One soft part does two jobs in a motor's power socket: it seals the plug's rim against water jets, and it is the spring that keeps the latch shut.

It sits round a plastic frame, 25.6 x 40.1 mm with corners of about 4 mm radius, and must stay on it with no plug in. Behind it is a flat metal collar, 33 x 49 mm, which is the datum. The plug's rim comes square onto the part from the front. Latched, the rim stands 4.6 mm from the collar; on the way it passes the latch's crest at 3.9 mm.

We want about 65 N when latched, and little more than 110 N at the crest, so that a thumb can close it. It works from -20 °C to the heat of the housing, near 100 °C, and may stay squeezed for years. One per motor, 3,000 a year.

The two rim positions and forces set the spring: 65 N at 4.6 mm and about 110 N at 3.9 mm ask for some 70 N/mm and a free height of 5.5 mm. The squeeze is then 0.9 mm latched and 1.6 mm at the crest.

A solid ring would be too stiff, so I use three ribs on a thin waist: a 1.5 mm foot on the collar, a 1 mm rib and a 1 mm lip for the rim. The two gaps between them add up to 2 mm, more than the 1.6 mm squeeze, so the ribs never close up solid. The stiffness is an estimate, to be tested.

Soft silicone keeps its spring in the cold and in the heat. The opening is moulded at 24.8 x 39.3 mm, about 2% shorter round than the frame, and stretches over it to hold itself. The mould parts on the middle rib; foot and lip are soft enough to strip out of the halves.

The model, in CadQuery:

```python
"""Plug seal. Soft and ribbed, it is stretched over the frame; it seals the plug's rim and is the latch's spring, about 70 N/mm."""

import cadquery as cq

FRAME_SIZE = (26, 40.5)  # the frame at its root; it tapers to 25.6 x 40.1 where the seal sits
SEAL_RIBS = [(0, 1.5, 2.3), (2.5, 3.5, 2.3), (4.5, 5.5, 1.6)]  # foot, rib and lip of the plug's seal: from, to, and how far they stand out from the outline of FRAME_SIZE, as moulded
SEAL_WAIST, SEAL_STRETCH = 0.7, 0.6  # drawn as moulded, 2% smaller than the frame where the seal sits


def pad(size, radius, z, height, grow=0.0):
    return (
        cq.Workplane("XY", origin=(0, 0, z))
        .rect(size[0] + 2 * grow, size[1] + 2 * grow)
        .extrude(height)
        .edges("|Z")
        .fillet(radius + grow)
    )


length = SEAL_RIBS[-1][1]
part = pad(FRAME_SIZE, 4, 0, length, SEAL_WAIST)
for start, end, proud in SEAL_RIBS:
    rib = pad(FRAME_SIZE, 4, start, end - start, proud)
    part = part.union(rib.faces("|Z").edges().fillet(0.4))

result = part.cut(pad(FRAME_SIZE, 4, 0, length, -SEAL_STRETCH))
```
